The rotor of a small servo motor needs a core under its magnets, 44 mm long and built from sheets. Design the sheet.

The shaft measures 15.96 mm and has one keyway, 3 mm wide and 1.2 mm deep. Ten arc magnets stand round the core, each covering 32°, with an inner radius of 12.02 mm and an outer radius of 15.3 mm. They are bonded on, and their remanence is about 1.3 T. They must be evenly spaced without a fixture, and the core must take their torque as well as the bond does: 3.8 N m at peak, at 3,000 rpm. The stack is bonded too, and a thin sleeve of 30.7 mm bore goes over the magnets.

We build 3,000 motors a year and need 264,000 sheets.

Such a number of like sheets calls for stamping, from 0.5 mm M400-50A; 88 make the 44 mm.

The outside is 24 mm, which leaves 0.02 mm for glue under each magnet. The bore is 16 mm, so the ring is 4 mm deep. It carries half of each magnet's flux: even at full remanence that is 6.7·1.3/2/4 = 1.1 T, well below saturation.

Ten ribs space the magnets. The gap between two magnets is 4°, or 0.84 mm at their inner radius, so a rib is 0.75 mm wide. It stands 0.8 mm high, enough to bear on a magnet's flank and far below the sleeve.

One tongue, 2.9 mm wide and 1.05 mm high, enters the keyway and lines up every sheet's ribs, provided that all sheets are turned against the same side of the keyway while the stack is bonded. The tongue has 0.1 mm of play there, which grows to 0.1·12/7.8 = 0.15 mm at the ribs, and the gap between two magnets has only 0.09 mm to spare: sheets left to lie as they fall could keep the magnets out. Corners of ribs and tongue are rounded to 0.25 mm, which spares the punch.

The model, in FreeCAD:

```python
"""Rotor lamination."""

import FreeCAD as App
import Part
from FreeCAD import Vector

CORE_SEAT_D = 16
CORE_KEY_W, CORE_KEY_DEPTH = 3, 1.2
POLES = 10
SHEET = 0.5
CORE_D = 24
RIB_W = 0.75
RIB_H = 0.8

ORIGIN = Vector(0, 0, 0)
Z_AXIS = Vector(0, 0, 1)


def rounded_plate(length, width, radius, x):
    """Plate of sheet thickness with rounded corners, centred on (x, 0)."""
    plate = Part.makeBox(length, width, SHEET, Vector(x - length / 2, -width / 2, 0))
    corners = [e for e in plate.Edges if e.BoundBox.ZLength > SHEET / 2]
    return plate.makeFillet(radius, corners)


# the cylinder's seam lies under the first rib
core = Part.makeCylinder(CORE_D / 2, SHEET).rotated(ORIGIN, Z_AXIS, 180 / POLES)

rib = rounded_plate(2 * RIB_H, RIB_W, 0.25, CORE_D / 2)
ribs = [rib.rotated(ORIGIN, Z_AXIS, (i + 0.5) * 360 / POLES) for i in range(POLES)]  # ribs space the magnets

seat = Part.makeCylinder(CORE_SEAT_D / 2, SHEET)
key = rounded_plate(2 * CORE_KEY_DEPTH - 0.3, CORE_KEY_W - 0.1, 0.25, CORE_SEAT_D / 2)

sheet = core.multiFuse(ribs).cut(seat).fuse(key).removeSplitter()

result = sheet
Part.show(result)
```
